This is the level first member of a manipulator's forearm. It is welded onto a 20 mm root plate above the elbow and ends at a knee, 905 mm out from the elbow's axis, where the next member goes down at 48.5 degrees. A cap closes its rear end, 30 mm behind the axis. Three air hoses rise through the elbow in a 40 mm liner, enter from below and run on inside to the knee. Reel, tool and forearm bend it with up to 3.6 kN m at the elbow. When the arm hits its end stop, 2.8 kN m of sideways bending come on top, and about 4 kN m of twist, because the reel hangs 2.95 m lower. The hall is dry. 60 a year.

Twist is the largest load, which calls for a closed section, and the hoses want a hollow one. A square tube gives both, with a flat underside for the root plate. I take 100 × 100 × 3 in S355, sawn and drilled, and painted after welding.

Its section modulus is about 35,000 mm³. Weight gives 3.6 kN m / 35,000 = 103 MPa and the stop 80, together 183 at a corner. The twist adds a shear of 4 × 10⁶ / (2 × 97² × 3) = 71 MPa. Combined that is about 220 MPa, against a yield of 355.

The tube is 935 long on its centre line, square at the rear. The front is mitred at 24.25 degrees, half the knee's angle, so that an equal tube meets it edge to edge. A 44 mm hole in the bottom wall, 30 from the rear end, lets the liner through with 2 mm all round. The root plate stiffens the tube there.

CAD program (CadQuery, mm):

```python
"""Forearm boom. z runs forward from its rear end, the elbow's axis crosses it at z = 30, and +x is its underside."""

import math
import cadquery as cq


def box_tube(w, h, wall, length):
    r = 1.5 * wall
    outside = cq.Workplane("XY").rect(w, h).extrude(length).edges("|Z").fillet(r)
    inside = (
        cq.Workplane("XY")
        .rect(w - 2 * wall, h - 2 * wall)
        .extrude(length)
        .edges("|Z")
        .fillet(r - wall)
    )
    return outside.cut(inside)


FOREARM = 100
FOREARM_KNEE = 905
FOREARM_SLOPE = 48.5
FOREARM_HEEL = 30
BOOM_HOLE = 44
KNEE_MITRE = FOREARM_SLOPE / 2

length = FOREARM_HEEL + FOREARM_KNEE
rise = FOREARM * math.tan(math.radians(KNEE_MITRE))

# all that lies beyond the knee's mitre
offcut = (
    cq.Workplane("XZ")
    .polyline([
        (-FOREARM, length + rise),
        (FOREARM, length - rise),
        (FOREARM, length + FOREARM),
        (-FOREARM, length + FOREARM),
    ])
    .close()
    .extrude(FOREARM, both=True)
)

# for the hoses
hose_hole = (
    cq.Workplane("YZ", origin=(FOREARM / 2, 0, FOREARM_HEEL))
    .circle(BOOM_HOLE / 2)
    .extrude(-10)
)

result = box_tube(FOREARM, FOREARM, 3, length + FOREARM / 2).cut(offcut).cut(hose_hole)
```
